This housing holds a floor robot's gears and the pivot of its swinging wheel turret; 200,000 a year, indoors. From the turret axis, with z from the floor, it carries a 3 mm spindle at (0, 0), a 3 mm gear shaft at (−14.8, 2.3), a fixed 2 mm pin at (0, −12.5), and a 20.1 × 15.1 mm motor with end bosses from x = 10 to 35 at y = −23, z = 39.45, where its cover joins. The two shafts' gears start at z = 29.5 and the pin's at z = 33.5, and belts leave at 8.9° and 171.1°. Below, the turret's 7.8 mm pivot reaches z = 26.2 and pushes up with 3.4 N through an 8/12 mm washer topped at z = 19.1. A torsion spring round it, 13.5 mm inside, pulls with up to 16 mN·m. Its upper leg must be held. Its lower leg lies in a notch of the turret's rim, swings clockwise with it, and must stop at straight ahead, along −y at x = 7. That rim stands 1.6 mm high at radius 16.5 on a disc topped at z = 18.6. The base's well round the disc is 40 mm outside and ends at z = 18.2, but for a ramp up to z = 21.6 that lifts the leg out after 300°. Base bosses, 4.8 mm across, end at z = 14 at (−28, −15), (26, 17) and (45, −20); a round base wall, 47 mm inside, ends at z = 27.5.

One ABS moulding holds spindle, gear shaft and pin just below their spur gears, so the distances there don't depend on assembly. A 1.6 mm floor plate at z = 27.5 divides it. Gear posts and walls rise above the plate, legs and turret bearing hang below, and everything draws vertically.

The bearing sleeve is 12 mm outside and 8.15 mm inside. It takes the washer's push and serves as the spring's arbor. The spindle runs in its own bore above the pivot, so belt pull stays off the turret. A peg holds the spring's upper leg and a wall stops the lower one.

Three ribs cradle the motor by its flats and end bosses, without screws. Gaps 14 mm wide let the belts out. Hollow legs socket 1.5 mm over the base bosses, with ribs 4 mm high beside them to carry the nose. A 2 mm spigot centres the housing in the round wall, and two dowels locate the cover.

The model, in FreeCAD:

```python
"""Gearbox housing."""

import math

import FreeCAD as App
import Part
from FreeCAD import Vector

WALL, THIN, RIB = 2, 1.6, 1.2  # outer walls, inner housings, ribs
DRAFT, FINE = 1, 0.6  # degrees on walls and bosses, and on ribs and bores
SHAFT_D, STEP_D, PLAY = 2, 3, 0.2  # shafts and pins, the step on which their gears stop, and the play of a greased bore
PIN_BITE = 0.03  # by which the gear pin's bore is under the crests of its knurl; the pin stands in ABS and carries no torque
LEAD_IN = 0.3
SCREW = (2.2, 6.5)
PILOT, BOSS_D, SCREW_HOLE = 0.79, 4.8, 2.5  # pilot hole per screw diameter; boss and clearance hole of a 2.2 screw
BOSS_H, LEG_D, LEG_SOCKET, LEG_PLAY = 6, 7.4, 1.5, 0.15  # the inner housings stand on hollow legs, whose sockets fit over short bosses of the base
BASE_Z = 6
FLOOR_Z = BASE_Z + WALL
FOOT_Z = FLOOR_Z + BOSS_H
TURRET_AT, TURRET_TURN = (0, -79), -7
DISC_Z = 17
PIVOT_D = 7.8
PIVOT_Z = 26.5
DISC_TOP = DISC_Z + THIN
WASHER = (8, 12, 0.5)  # PTFE; it bears the nose
SPRING_WIRE = 0.5
SPRING_R = 7
PEG_Y, PEG_H = (6, 10), 4  # it keeps the upper leg when the coil draws in on its arbor and closes up
NOTCH_R = 16.5
NOTCH_H = 1.6
STOP_Y, STOP_TOE_Y, STOP_GAP = (-7, -21.1), -18.7, 0.7  # the stop's wall, its toe outside the well's rim, and its room over the turret
WEDGE_LEAN, WEDGE_H = 30, 4  # overhang on the stop, under which the leg's own push wedges it down into the notch
CHAMBER_R = 23.5  # the room round the spring
MODULE = 0.5
GEAR_TEETH = 30
PINION_TEETH = 20
WORM_WHEEL_TEETH = 30
WORM_D = 6
GEAR_W = 3.5
SMALL_PULLEY = 10
PULLEY_Z, PINION_Z, PINION_W = 29.5, 33.5, 4.2
BEARING_Z = PULLEY_Z - PLAY
GEAR_SHAFT_Z = 24.5
GEAR_PIN_Z = 28.5
BRUSH_X = 77
BRUSH_Y = -67
BELT_ANGLE = math.degrees(math.atan2(BRUSH_Y - TURRET_AT[1], BRUSH_X))
GEARBOX_Z = 27.5
SPLIT_Z = PINION_Z + PINION_W + GEAR_W / 2
GEAR_SPAN = MODULE * GEAR_TEETH
REVERSER_AT = (-GEAR_SPAN * math.cos(math.radians(BELT_ANGLE)), GEAR_SPAN * math.sin(math.radians(BELT_ANGLE)))
WORM_WHEEL_AT = (0, -MODULE * (GEAR_TEETH + PINION_TEETH) / 2)
MOTOR_X, MOTOR_Y = 10, WORM_WHEEL_AT[1] - (MODULE * WORM_WHEEL_TEETH + WORM_D) / 2
GEARBOX_ROOM = [(-24.5, 12, 5), (10, 12, 5), (10, -12, 3), (40, -12, 2), (40, -34, 2), (-9, -34, 4), (-24.5, -12, 5)]
GEARBOX_SCREWS = [(-30, -6), (14.5, 12.8), (29, -7.1), (23.5, -39.2)]  # clear of the belts, and outside the circuit board that the cover carries, so that both lift off together
DOWELS = [(-20.5, -26.5), (37.5, -7.1)]
DOWEL_D = 2.2
GEARBOX_FEET = [(-28, -15), (26, 17), (45, -20)]
MOTOR_RIB_X, BELT_GAP = 23, 14
GATE_ROOM = 0.4  # for a gate's vestige: the floor is sunk round each pulley gear's bearing
FOOT_W, FOOT_RIB = 9, 4  # ribs along both sides of each foot carry the nose
DRIVE_MOTOR = dict(d=20.1, flats=15.1, body=25, cap=5, tabs=3, shaft=9, boss=6.1, boss_h=1.6, screws=())  # size 130
TERMINAL = 0.33  # of the can's diameter, from the axis


def polar(radius, angle):
    return radius * math.cos(math.radians(angle)), radius * math.sin(math.radians(angle))


def lean(height, angle=DRAFT):
    """What a drafted wall moves sideways over that height."""
    return abs(height) * math.tan(math.radians(angle))


def outline(points, grow=0, z=0):
    """A closed polygon at height z, its sides moved out by grow; a third number rounds that corner."""
    corners = [Vector(p[0], p[1], z) for p in points]
    sides = list(zip(corners, corners[1:] + corners[:1]))
    ways = [(b - a).normalize() for a, b in sides]
    sense = math.copysign(1, sum(a.x * b.y - b.x * a.y for a, b in sides))
    path = []
    for i, (x, y, *radius) in enumerate(points):
        before, after = ways[i - 1], ways[i]
        cosine = before.dot(after)
        turn = sense * (before.x * after.y - before.y * after.x)  # positive at an outer corner
        out = Vector(before.y + after.y, -before.x - after.x, 0) * (sense / (1 + cosine))
        corner = corners[i] + out * grow
        if radius:
            r = radius[0] + (grow if turn > 0 else -grow)
            reach = r * abs(turn) / (1 + cosine)
            inward = (after - before).normalize() * (r * (math.sqrt(2 / (1 + cosine)) - 1))
            path.append((corner - before * reach, corner + inward, corner + after * reach))
        else:
            path.append((corner,))
    edges = []
    for corner, following in zip(path, path[1:] + path[:1]):
        if len(corner) == 3:
            edges.append(Part.Arc(*corner).toShape())
        edges.append(Part.LineSegment(corner[-1], following[0]).toShape())
    return Part.Wire(edges)


def oblong(width, length, at=(0, 0)):
    (x, y), a, b = at, width / 2, length / 2
    return [(x - a, y - b), (x + a, y - b), (x + a, y + b), (x - a, y + b)]


def band(width, y0, y1, x=0):
    return oblong(width, abs(y1 - y0), (x, (y0 + y1) / 2))


def prism(points, z0, z1, draft=DRAFT, grow=0):
    """The profile lies at z0 and is drawn up or down to z1, narrowing by the draft."""
    return Part.makeLoft([outline(points, grow, z0), outline(points, grow - lean(z1 - z0, draft), z1)], True, True)


def spun(points):
    """A section (radius, height) turned about z."""
    corners = [Vector(r, 0, z) for r, z in points]
    section = Part.Face(Part.makePolygon(corners + corners[:1]))
    return Part.makeSolid(section.revolve(Vector(0, 0, 0), Vector(0, 0, 1), 360))


def cone(d, z0, z1, draft=FINE):
    """Diameter d at z0, narrowing toward z1."""
    return spun([(0, z0), (d / 2, z0), (d / 2 - lean(z1 - z0, draft), z1), (0, z1)])


def post(d, z0, z1, draft=DRAFT):
    """Rooted at z0, with diameter d at its free end z1."""
    return cone(d + 2 * lean(z1 - z0, draft), z0, z1, draft)


def bore(d, z0, z1, draft=0, lead=LEAD_IN):
    """A hole with a lead-in at its mouth z0."""
    inward = math.copysign(lead, z1 - z0)
    return spun([(0, z0), (d / 2 + lead, z0), (d / 2, z0 + inward), (d / 2 - lean(z1 - z0, draft), z1), (0, z1)])


def pilot(screw, z0, z1):
    """A drafted hole in which that screw forms its thread."""
    return bore(PILOT * screw[0] + lean(screw[1], FINE), z0, z1, FINE)


def shaft_bearing(z0, z1, shaft=SHAFT_D, lead=LEAD_IN):
    """A drafted, greased bore with the running size at its middle."""
    return bore(shaft + PLAY + lean(z1 - z0, FINE), z0, z1, FINE, lead)


def leg_hollows(seat, top, room=LEG_D - 2 * RIB):
    """In a leg that stands on a boss: the well of its screw, the screw's hole, and the socket."""
    return [post(room, top, seat + THIN), cone(SCREW_HOLE, seat, seat + THIN, 0), bore(BOSS_D + LEG_PLAY + 2 * lean(LEG_SOCKET), seat - LEG_SOCKET, seat, DRAFT)]


def at_each(points, shape):
    return [shape.translated(Vector(x, y, 0)) for x, y in points]


def turned(shape, angle):
    return shape.rotated(Vector(0, 0, 0), Vector(0, 0, 1), angle)


WELL_TOP = DISC_TOP - 0.4


def pin_profile(start, *steps):
    """From the lower end up: each step's diameter and the height at which it ends. Both ends are chamfered."""
    corners, z = [], start
    for d, end in steps:
        corners += [(d / 2, z), (d / 2, end)]
        z = end
    (r0, _), *middle, (r1, _) = corners
    return [(0, start), (r0 - 0.2, start), (r0, start + LEAD_IN), *middle[1:-1], (r1, z - LEAD_IN), (r1 - 0.2, z), (0, z)]


def motor_cradle(root):
    """Three ribs from that height to the split: they hold the drive motor by both bearing bosses and by its flats."""
    m = DRIVE_MOTOR
    ribs = [
        prism(band(THIN, MOTOR_Y - 11.8, MOTOR_Y + 6, x=MOTOR_X - THIN / 2), root, SPLIT_Z, FINE),
        prism(oblong(THIN, 23.6, at=(MOTOR_RIB_X, MOTOR_Y)), root, SPLIT_Z, FINE),
        prism(oblong(THIN, 9.4, at=(MOTOR_X + m["body"] + THIN / 2, MOTOR_Y)), root, SPLIT_Z, FINE),
    ]
    length, flats = m["body"] - 4, m["flats"] + 2 * 0.02
    can = Part.makeCylinder(m["d"] / 2 + 0.02, length, Vector(MOTOR_X + 2, MOTOR_Y, SPLIT_Z), Vector(1, 0, 0))
    can = can.common(Part.makeBox(length, 2 * m["d"], flats, Vector(MOTOR_X + 2, MOTOR_Y - m["d"], SPLIT_Z - flats / 2)))
    bosses = Part.makeCylinder(m["boss"] / 2 + 0.05, 3 * m["body"], Vector(MOTOR_X - 1.5 * m["body"], MOTOR_Y, SPLIT_Z), Vector(1, 0, 0))
    return Part.makeCompound([rib.cut(can).cut(bosses) for rib in ribs])


def nearest(point, wire):
    return wire.distToShape(Part.Vertex(Vector(point[0], point[1], 0)))[1][0][0]


def slot(a, b, d, z):
    """A slot's outline at height z, with its round ends about a and b."""
    way = (b - a).normalize() * (d / 2)
    side, up = Vector(-way.y, way.x, 0), Vector(0, 0, z)
    a, b = a + up, b + up
    return Part.Wire([
        Part.Arc(a + side, a - way, a - side).toShape(),
        Part.LineSegment(a - side, b - side).toShape(),
        Part.Arc(b - side, b + way, b + side).toShape(),
        Part.LineSegment(b + side, a + side).toShape(),
    ])


def lugs(points, d, toward, z0, z1):
    """Round lugs at the points, each drawn back into the outline that carries it."""
    shapes = []
    for point in points:
        tip, foot = Vector(point[0], point[1], 0), nearest(point, toward)
        shapes.append(Part.makeLoft([slot(tip, foot, d, z0), slot(tip, foot, d - 2 * lean(z1 - z0), z1)], True, True))
    return shapes


def spring_stop():
    """Stops the spring's lower leg at straight ahead. Its wall straddles the turret's rim and meets the whole leg, which cannot whip past it on springing back.
    A rib on its face overhangs the leg, and wedges it down after the ramp has lifted it out."""
    face, foot, reach = SPRING_R + SPRING_WIRE / 2, DISC_TOP + SPRING_WIRE, lean(WEDGE_H, WEDGE_LEAN)
    groove, roof = 0.7 + STOP_GAP, DISC_TOP + NOTCH_H + STOP_GAP
    across, up = polar(1, WEDGE_LEAN)
    stop = prism(band(reach + WALL / 2, STOP_TOE_Y, STOP_TOE_Y - RIB - 0.2, x=face + (WALL / 2 - reach) / 2), GEARBOX_Z, DISC_TOP, FINE)
    under = Part.makeBox(60, 80, 40, Vector(-30, -40, -40))
    under.Placement = App.Placement(Vector(face, 0, foot), App.Rotation(Vector(0, 0, 1), Vector(across, 0, up)))
    stop = stop.cut(under)
    stop = stop.fuse([
        prism(band(WALL + 0.2, *STOP_Y, x=face + WALL / 2), GEARBOX_Z, DISC_TOP + STOP_GAP, FINE),
        prism(band(WALL + 0.2, STOP_TOE_Y, STOP_Y[1], x=face + WALL / 2), GEARBOX_Z, WELL_TOP - 1, FINE),
    ]).removeSplitter()
    return stop.cut(spun([(NOTCH_R - groove, DISC_TOP), (NOTCH_R + groove, DISC_TOP), (NOTCH_R + groove - 0.1, roof), (NOTCH_R - groove + 0.1, roof)]))


def web(point, wall, aside, z0, z1):
    """A rib from beside that point into the wall."""
    start = Vector(point[0], point[1], 0)
    way = nearest(point, wall) - start
    length = way.Length + 3
    rib = prism(oblong(length, RIB + 0.2, at=(length / 2, aside)), z0, z1, FINE)
    return turned(rib, math.degrees(math.atan2(way.y, way.x))).translated(start)


floor, wall, spigot = GEARBOX_Z + THIN, outline(GEARBOX_ROOM, THIN), CHAMBER_R - LEG_PLAY
against = SPRING_R + SPRING_WIRE / 2 + WALL / 2
belt_foot, boss_x, aside = GEARBOX_FEET[1], GEARBOX_SCREWS[1][0], FOOT_W / 2 - 1

rim = outline(GEARBOX_ROOM, THIN + 0.4)
plate = prism(GEARBOX_ROOM, GEARBOX_Z, floor, grow=THIN + 0.4)
plate = plate.fuse(lugs(GEARBOX_SCREWS + DOWELS, 6.6, rim, GEARBOX_Z, floor) + lugs(GEARBOX_FEET, FOOT_W, rim, GEARBOX_Z, floor))
plate = plate.fuse(cone(2 * (CHAMBER_R + RIB), GEARBOX_Z, floor, DRAFT)).removeSplitter()  # closes the spring's room

housing = prism(GEARBOX_ROOM, floor, SPLIT_Z, FINE, THIN)
ribs = [web(point, wall, 0, floor, SPLIT_Z - 1) for point in GEARBOX_SCREWS + DOWELS]
ribs += [web(point, wall, side * aside, floor, floor + FOOT_RIB) for point in GEARBOX_FEET for side in (-1, 1) if (point, side) != (belt_foot, 1)]
ribs.append(prism(oblong(belt_foot[0] - boss_x, RIB + 0.2, at=((belt_foot[0] + boss_x) / 2, belt_foot[1] - aside)), floor, floor + FOOT_RIB, FINE))  # beside the long belt, the rib runs to a screw's boss
housing = housing.fuse(ribs).removeSplitter()
housing = housing.cut(prism(GEARBOX_ROOM, SPLIT_Z, floor, FINE))
for angle, middle in ((BELT_ANGLE, 10), (180 - BELT_ANGLE, GEAR_SPAN + 10)):  # gaps for the belts
    housing = housing.cut(turned(prism(oblong(9, BELT_GAP, at=(middle + 0.5, 0)), SPLIT_Z, floor), angle))
housing = housing.cut([prism(oblong(8, 2, at=(MOTOR_X + 31, MOTOR_Y + side * TERMINAL * DRIVE_MOTOR["d"])), SPLIT_Z, SPLIT_Z - 2.5, 0) for side in (-1, 1)])  # motor's leads
housing = housing.fuse(plate).removeSplitter()
housing = housing.cut(at_each([(0, 0), REVERSER_AT], cone(SMALL_PULLEY, floor, floor - GATE_ROOM)))
housing = housing.fuse([
    motor_cradle(floor),
    *at_each([(0, 0), REVERSER_AT], post(BOSS_D + 1, floor - GATE_ROOM, BEARING_Z)),
    *at_each([WORM_WHEEL_AT], post(BOSS_D, floor, PINION_Z - 0.1)),
    *at_each(GEARBOX_SCREWS, post(BOSS_D, floor, SPLIT_Z)),
])
housing = housing.fuse(at_each(DOWELS, post(DOWEL_D + 0.8, floor, SPLIT_Z)) + at_each(DOWELS, spun(pin_profile(SPLIT_Z - 1, (DOWEL_D, SPLIT_Z + 3)))))
housing = housing.fuse([post(WASHER[1], GEARBOX_Z, DISC_TOP + WASHER[2], FINE), *at_each([REVERSER_AT], post(STEP_D + 2.8, GEARBOX_Z, GEAR_SHAFT_Z - RIB))])  # the turret's bearing, which is the spring's arbor
housing = housing.fuse(spun([(spigot - RIB, GEARBOX_Z), (spigot, GEARBOX_Z), (spigot - 0.05, GEARBOX_Z - 1.6), (spigot - 0.4, GEARBOX_Z - 2), (spigot - RIB + 0.05, GEARBOX_Z - 2)]))
housing = housing.fuse(turned(prism(band(WALL, *PEG_Y, x=against), GEARBOX_Z, GEARBOX_Z - PEG_H, FINE), TURRET_TURN))  # peg for the spring's upper leg
housing = housing.fuse(spring_stop())
housing = housing.fuse(at_each(GEARBOX_FEET, post(LEG_D, GEARBOX_Z, FOOT_Z - LEG_SOCKET))).removeSplitter()
housing = housing.cut([bore(PIVOT_D + 0.35, DISC_TOP + WASHER[2], PIVOT_Z, FINE), shaft_bearing(BEARING_Z, PIVOT_Z, STEP_D)])  # the spindle's own bearing keeps the belt's pull off the turret
housing = housing.cut(at_each([REVERSER_AT], shaft_bearing(BEARING_Z, GEAR_SHAFT_Z, STEP_D)) + at_each([WORM_WHEEL_AT], bore(SHAFT_D - PIN_BITE, PINION_Z - 0.1, GEAR_PIN_Z)))
housing = housing.cut(at_each(GEARBOX_SCREWS, pilot(SCREW, SPLIT_Z, floor)) + [hole for shape in leg_hollows(FOOT_Z, floor) for hole in at_each(GEARBOX_FEET, shape)])

result = housing.removeSplitter()
Part.show(result)
```
